- Closes the foot of a drone's central tower and carries the removable cover above it.
- Datum: the tower's axis at tube height; x rearward, z up.
- Stands on a hub plate: top at z 16, half width 108 mm, corners cut by 26. It has M3 threads at (±98, ±62). The hub's floor, of the same outline, has its underside at z −16.
- Cover: half width 125 mm outside, 1.6 mm wall, corners cut by 28, lower edge at z 60. Above z 76 its walls lean in, to 100 mm half width at z 435. It has 3.4 mm holes at x ±70, z 67 in both side walls (±y).
- The cover's vents must face the rear. Its front and side walls each have a 3 mm rib in the middle, reaching in to 100 mm from the axis between z 76 and 100; the rear wall has none. It must not seat when turned wrongly.
- Four 22 mm arms leave along x and y, with leads within 41 mm of the arm's centre, up to z 26.
- Propeller discs start 159 mm from the axis.
- Light rain; the tower drains and breathes downward. 12 a year.

Twelve a year of a thin eight-sided shell with ledges, lip and key inside is work for nylon powder printing, in PA12 with a 1.6 mm wall.

The skirt widens from 112 mm half width at z −25 to 125 at z 52, where it meets the cover's outline, 34 mm clear of the propellers. It reaches below the hub and is open there. A notch 84 mm wide in each side, up to z 27, lets an arm and its leads through.

Four 4 mm ledges rest on the hub plate at its threads. Two ribs on each, about 25 mm high, carry the load into the wall.

Above z 60 a lip rises to z 74, 0.2 mm inside the cover. It carries four bosses with M3 inserts behind the cover's holes, so the screws come in from the side.

A key 40 mm wide stands on the rear side up to z 116 and leans in with the cover's wall. A cover turned wrongly lands on it with a rib and stays high, which nobody can miss.

The model, in CadQuery:

```python
"""Tower skirt."""

import math
import cadquery as cq

M3_CLEAR = 3.4
INSERT_HOLE = 4
INSERT_DEEP = 6
CLAMP_H = 14
PLATE = 2
PLATE_TOP = CLAMP_H + PLATE
SKIRT = [(-25, 112, 28), (52, 125, 28), (60, 125, 28)]
TOWER = [(60, 125, 28), (76, 125, 28), (435, 100, 22)]
TOWER_WALL = 1.6
LIP_PLAY = 0.2
LIP_TOP = 74
TOWER_SCREW_X, TOWER_SCREW_Z = 70, 67
SKIRT_NOTCH, SKIRT_NOTCH_TOP, LEDGE, LEDGE_RIB, LEDGE_RIB_H = 84, 27, (36, 14, 4), 2, 30
LEDGES = [(a * 98, b * 62) for a in (1, -1) for b in (1, -1)]
KEY_X = 119
KEY_W = 40
KEY_T = 3
KEY_TOP = 116
SIDES = (1, -1)


def both_sides(points):
    return [*points, *((x, -y) for x, y in reversed(points))]


def octagon(x0, x1, half, cut0, cut1, inset=0):
    """A rectangle with its corners cut at 45 degrees, set in all round by inset."""
    x0, x1, half = x0 + inset, x1 - inset, half - inset
    cut0, cut1 = (c - inset * (2 - math.sqrt(2)) for c in (cut0, cut1))
    return both_sides([(x1, half - cut1), (x1 - cut1, half), (x0 + cut0, half), (x0, half - cut0)])


def facets(rows, inset=0):
    """A faceted body through rows of height and octagon."""
    wires = [
        cq.Wire.makePolygon([cq.Vector(x, y, z) for x, y in octagon(*outline, inset)], close=True)
        for z, *outline in rows
    ]
    return cq.Workplane(obj=cq.Solid.makeLoft(wires, True))


def square(rows):
    return [(z, -half, half, half, cut, cut) for z, half, cut in rows]


LIP = TOWER_WALL + LIP_PLAY

outside, (waist, *outline), rim = facets(square(SKIRT)), square(SKIRT)[1], SKIRT[-1][0]

skirt = (
    cq.Workplane("XY", origin=(0, 0, PLATE_TOP))
    .pushPoints([(x + math.copysign(12, x), y) for x, y in LEDGES])
    .box(*LEDGE, centered=(True, True, False))
)
for x, y in LEDGES:  # a rib on each side of the screw
    toe, heel, top = x - math.copysign(6, x), x + math.copysign(LEDGE[0] - 6, x), PLATE_TOP + LEDGE[2]
    for s in SIDES:
        rib = (
            cq.Workplane("XZ", origin=(0, y + s * (LEDGE[1] - LEDGE_RIB) / 2, 0))
            .polyline([(toe, top), (heel, top), (heel, top + LEDGE_RIB_H)])
            .close()
            .extrude(LEDGE_RIB / 2, both=True)
        )
        skirt = skirt.union(rib)
skirt = skirt.intersect(outside)
skirt = skirt.union(outside.cut(facets(square(SKIRT), TOWER_WALL)))

for low, high, inset in ((waist + 3, rim, TOWER_WALL / 2), (rim, LIP_TOP, LIP)):  # shoulder, and the lip that the cover laps over
    ring = (
        cq.Workplane("XY", origin=(0, 0, low))
        .polyline(octagon(*outline, inset))
        .close()
        .polyline(octagon(*outline, LIP + TOWER_WALL))
        .close()
        .extrude(high - low)
    )
    skirt = skirt.union(ring)

for b in SIDES:
    screws = cq.Workplane("XZ", origin=(0, b * (TOWER[0][1] - LIP), 0)).pushPoints(
        [(a * TOWER_SCREW_X, TOWER_SCREW_Z) for a in SIDES]
    )
    skirt = skirt.union(screws.circle(5).extrude(b * (INSERT_DEEP + 2)))
    skirt = skirt.cut(screws.circle(INSERT_HOLE / 2).extrude(b * INSERT_DEEP))

# the key, which leans in with the cover's rear wall
key = (
    cq.Workplane("XZ")
    .polyline([
        (KEY_X, waist + 3), (KEY_X + KEY_T, waist + 3), (KEY_X + KEY_T, LIP_TOP),
        (KEY_X, KEY_TOP), (KEY_X - KEY_T, KEY_TOP), (KEY_X, LIP_TOP),
    ])
    .close()
    .extrude(KEY_W / 2, both=True)
)
skirt = skirt.union(key)

for plane, along in (("YZ", "|X"), ("XZ", "|Y")):
    notch = (
        cq.Workplane(plane)
        .center(0, SKIRT_NOTCH_TOP - 80 / 2)
        .rect(SKIRT_NOTCH, 80)
        .extrude(140, both=True)
        .edges(along)
        .fillet(6)
    )
    skirt = skirt.cut(notch)

holes = (
    cq.Workplane("XY", origin=(0, 0, PLATE_TOP))
    .pushPoints(LEDGES)
    .circle(M3_CLEAR / 2)
    .extrude(2 * LEDGE[2], both=True)
)
skirt = skirt.cut(holes)

result = skirt
```
